- Input shaft of a servo gearbox: it takes hold of the motor shaft and drives the sun gear. Heights are from the motor face.
- Motor shaft: 22 mm, smooth, ending between 55 and 58.
- A clamp collar, bore 25 and 14 high, sits from 22.5 and squeezes this part on to the shaft over its first 11 mm. A 2.5 mm dog point in it, 6.2 up, keeps it from dropping off.
- Ball bearing 35 × 55 × 10, from 40 to 50. Between it and its 1.5 mm circlip goes a shim, picked from 0.45 to 0.75 mm to take up the float; the groove is placed for 0.5.
- Lip seal for a 28 mm track, from 55 to 62.
- Sun shank: 13.04 mm, from 60.5 to 71, secured by a 4 × 24 cross pin at 65.5.
- The carrier turns round the far end, 28 mm inside.
- 20.6 N m at 3,000 rpm, 41 N m in a stop; the sun's thrust is 600 N at the first and 1,190 N at the second, either way.

The motor shaft has no key, so this end is a thin sleeve that can close on it. Four slots, 3 mm wide, make four fingers with a 1.5 mm wall. They are 15.5 mm long, 1.5 mm more than the collar is high. The bore is 22.03 mm and open to 59.5 mm, so the longest shaft ends free.

The bearing sits round the motor shaft, not beyond it, which saves length. A flange at 40 mm takes thrust one way, and a circlip groove above the bearing takes it the other way. The far end steps down to 28 and then 26 mm, so the bearing is pressed on from there.

The sun's shank presses into a 13 mm bore against a 1 mm ledge, with 6.5 mm of wall round it, and a cross hole takes the pin.

Spring fingers and a press fit want tough steel: 42CrMo4, turned from tempered bar. Seats and bores are ground, and the seal track is hardened.

CAD program (CadQuery, mm):

```python
"""Input hub. Four fingers grip the motor shaft; the sun is pressed and pinned into the other end.

The part's z = 0 is the fingers' open end, 22.5 above the motor face. Names that end in _Z are heights above the motor face.
"""

import math
import cadquery as cq

EDGE = 0.3
LEAD_IN = 0.5
SLIP_FIT = 0.04  # comes off the clamp sleeve
SEAT_FIT = 0.02  # goes on to the bearing seat, so that the inner ring is tight (m5)
UNDERCUT_W, UNDERCUT_DEPTH = 1, 0.2  # run-out of the wheel at a ground shoulder
INPUT_BEARING, INPUT_BEARING_Z = (35, 55, 10), 40
INPUT_SHOULDER_Z = INPUT_BEARING_Z + INPUT_BEARING[2]
INPUT_SEAT_D = INPUT_BEARING[0] + SEAT_FIT
INPUT_SEAL = (28, 40, 7)
SHAFT_GROOVE_D, SHAFT_GROOVE_W, SHAFT_CLIP_T = 33, 1.6, 1.5  # DIN 471 35
SHIM_T = 0.5
HUB_Z, SHAFT_D, CLAMP_D = 22.5, 22, 25
SHAFT_BORE = SHAFT_D + 0.03  # F7, for a k6 or h6 shaft
SLOT_W = 3
SLOT_L, SHAFT_END_Z = 15.5, 59.5
HUB_STEP_D, HUB_FLANGE_D, HUB_FLANGE_Z = 27, 39.5, 38.5
TRACK_Z, TRACK_END_Z, HUB_NOSE_D, HUB_NOSE_Z, HUB_END_Z = 54.5, 61.2, 26, 63, 71
SUN_SHANK_D, SUN_Z, SUN_STOP_D = 13, 60.5, 10
CROSS_PIN_D = 4
CROSS_PIN_Z = 65.5
COLLAR_H = 14
CLAMP_H = 6.2
KEEPER_HOLE_D = 2.8
KEEPER_ANGLE = 40


def outline(base, *corners):
    """A turned outline as (diameter, height over base). A corner is (diameter, height), with its chamfer as a third size."""
    points = []
    for k, (d, z, *chamfer_size) in enumerate(corners):
        if not chamfer_size:
            points.append((d, z - base))
            continue
        for other in (corners[k - 1], corners[k + 1]):
            share = chamfer_size[0] / math.hypot((other[0] - d) / 2, other[1] - z)
            points.append((d + (other[0] - d) * share, z + (other[1] - z) * share - base))
    return points


def half_section(points):
    """The sketch to revolve."""
    return cq.Workplane("XZ").polyline([(d / 2, z) for d, z in points]).close()


HUB_SECTION = outline(
    HUB_Z,
    (SHAFT_BORE + 2 * LEAD_IN, HUB_Z), (CLAMP_D - SLIP_FIT, HUB_Z, EDGE), (CLAMP_D - SLIP_FIT, HUB_Z + COLLAR_H), (HUB_STEP_D, HUB_Z + COLLAR_H),
    (HUB_STEP_D, HUB_FLANGE_Z), (HUB_FLANGE_D, HUB_FLANGE_Z, EDGE), (HUB_FLANGE_D, INPUT_BEARING_Z), (INPUT_SEAT_D, INPUT_BEARING_Z),
    (INPUT_SEAT_D, TRACK_Z, LEAD_IN), (INPUT_SEAL[0], TRACK_Z), (INPUT_SEAL[0], TRACK_END_Z), (HUB_NOSE_D, HUB_NOSE_Z),
    (HUB_NOSE_D, HUB_END_Z, LEAD_IN), (SUN_SHANK_D, HUB_END_Z, EDGE), (SUN_SHANK_D, SUN_Z), (SUN_STOP_D, SUN_Z),
    (SUN_STOP_D, SHAFT_END_Z), (SHAFT_BORE, SHAFT_END_Z), (SHAFT_BORE, HUB_Z + LEAD_IN))
SHAFT_CLIP_Z = INPUT_SHOULDER_Z + SHIM_T
SHAFT_GROOVE = (SHAFT_GROOVE_D, INPUT_BEARING[0], SHAFT_CLIP_Z + SHAFT_CLIP_T - SHAFT_GROOVE_W - HUB_Z, SHAFT_GROOVE_W)


def undercut(d, shoulder, seat_side, inside=False):
    """The groove at a ground shoulder; seat_side is 1 if the seat lies above it, -1 if below."""
    return d + 2 * UNDERCUT_DEPTH * (1 if inside else -1), d, shoulder + min(0, seat_side * UNDERCUT_W), UNDERCUT_W


INPUT_SEAT_UNDERCUT = undercut(INPUT_SEAT_D, INPUT_BEARING_Z - HUB_Z, 1)


def groove_section(floor_d, mouth_d, z, width):
    beyond = mouth_d + math.copysign(1, mouth_d - floor_d)
    return half_section([(floor_d, z), (beyond, z), (beyond, z + width), (floor_d, z + width)])


hub = half_section(HUB_SECTION).revolve(360, (0, 0, 0), (0, 1, 0))
for groove in (SHAFT_GROOVE, INPUT_SEAT_UNDERCUT):
    hub = hub.cut(groove_section(*groove).revolve(360, (0, 0, 0), (0, 1, 0)))

slot = cq.Workplane("XY").box(HUB_FLANGE_D, SLOT_W, SLOT_L, centered=(True, True, False))
hub = hub.cut(slot).cut(slot.rotate((0, 0, 0), (0, 0, 1), 90))

cross_pin_hole = (
    cq.Workplane("YZ", origin=(0, 0, CROSS_PIN_Z - HUB_Z))
    .circle(CROSS_PIN_D / 2)
    .extrude(HUB_FLANGE_D, both=True)
)
keeper_hole = (
    cq.Workplane("YZ", origin=(0, 0, CLAMP_H))
    .circle(KEEPER_HOLE_D / 2)
    .extrude(CLAMP_D)
    .rotate((0, 0, 0), (0, 0, 1), KEEPER_ANGLE)
)
hub = hub.cut(cross_pin_hole).cut(keeper_hole)

result = hub
```
